A key duplicating machine has a V-belt beside its cutter spindle. This guard keeps fingers that come from the cutter's side, on the left, away from the belt. It carries only an accidental touch.

Positions are left of the belt's mid-plane, behind the spindle axis and above the deck. The spindle axis is 107 mm up.

- Pulley rims: 7 mm to each side of the mid-plane.
- Spindle post, which crosses the guard's plane: 32 mm wide, round top 123 mm up, rear face 19 mm behind at the deck.
- Base flange: ends 37 mm behind.
- Motor pulley hub: 36 mm diameter, axis 124 mm behind and 76 mm up, reaching 20 mm left.
- Motor end face: 40.6 mm left.
- Hood roof: 158 mm up.
- Fixing: two M4 nuts in the deck, 33.6 mm left, 47 and 87 mm behind.
- 400 a year, among oil and brass chips.

The guard has to stand behind the spindle post and still cover the belt above it. One piece of 2 mm DC01 sheet does both: laser-cut, bent once and zinc-plated.

The upright sheet faces the belt 22.6 mm from its mid-plane, which leaves 15.6 mm to the pulley rims. It rises 154 mm from the deck, 4 mm short of the hood's roof. An arm reaches forward over the post, 4 mm above it, to 12 mm in front of the spindle axis. The inside corner has a 22 mm radius and so follows the post's round shoulder. At the rear the sheet ends 97 mm behind the axis, 9 mm before the motor pulley's hub.

The foot is bent away from the belt. It is 16 mm wide, which keeps it short of the motor's end face, and it starts 3 mm behind the base flange. In front of the foot the sheet's lower edge is 6 mm above the deck, so the cut clears the bend.

The part in CadQuery (millimetres):

```python
"""Inner belt guard. It reaches over the spindle post.

Origin: on the floor, under the machine's front left corner; x to the right, y to the rear, z up.
The belt's mid-plane is at x = 284.6, the spindle axis at y = 93 and the deck at z = 32.
"""

import cadquery as cq

DECK = 32
SPINDLE_Y, SPINDLE_Z = 93, 139
POST_R = 16
GUARD_T, GUARD_FOOT, GUARD_TOP, GUARD_REAR = 2, 20, 186, 190
GUARD_X = 262  # the face toward the belt
GUARD_SCREWS = [(GUARD_X - 11, y) for y in (140, 180)]
BASE_REAR = 130

post, front, knee = SPINDLE_Y + POST_R + 8, SPINDLE_Y - 12, DECK + 3 * GUARD_T
arm = SPINDLE_Z + POST_R + 4
foot_front = BASE_REAR + 3
toe = GUARD_X - (GUARD_FOOT - 4)

# The upright sheet
guard = (
    cq.Workplane("YZ", origin=(GUARD_X - GUARD_T, 0, 0))
    .polyline([
        (foot_front, DECK), (GUARD_REAR, DECK), (GUARD_REAR, GUARD_TOP), (front, GUARD_TOP),
        (front, arm), (post, arm), (post, knee), (foot_front, knee),
    ])
    .close()
    .extrude(GUARD_T)
)
for y, z, r in [
    (GUARD_REAR, GUARD_TOP, 4),
    (front, GUARD_TOP, 8),
    (front, arm, 2),
    (post, arm, 22),
    (post, knee, 2),
]:
    corner = cq.selectors.NearestToPointSelector((GUARD_X - GUARD_T / 2, y, z))
    guard = guard.edges("|X").edges(corner).fillet(r)

# A foot that is bent away from the belt
foot = cq.Workplane("XY", origin=(toe, foot_front, DECK)).box(
    GUARD_X - toe, GUARD_REAR - foot_front, GUARD_T, centered=False
)
guard = guard.union(foot)
foot_mid = (foot_front + GUARD_REAR) / 2
for x, z, r in [(GUARD_X, DECK, 2 * GUARD_T), (GUARD_X - GUARD_T, DECK + GUARD_T, GUARD_T)]:
    bend = cq.selectors.NearestToPointSelector((x, foot_mid, z))
    guard = guard.edges("|Y").edges(bend).fillet(r)

screws = (
    cq.Workplane("XY", origin=(0, 0, DECK))
    .pushPoints(GUARD_SCREWS)
    .circle(4.5 / 2)
    .extrude(GUARD_T)
)

result = guard.cut(screws)
```
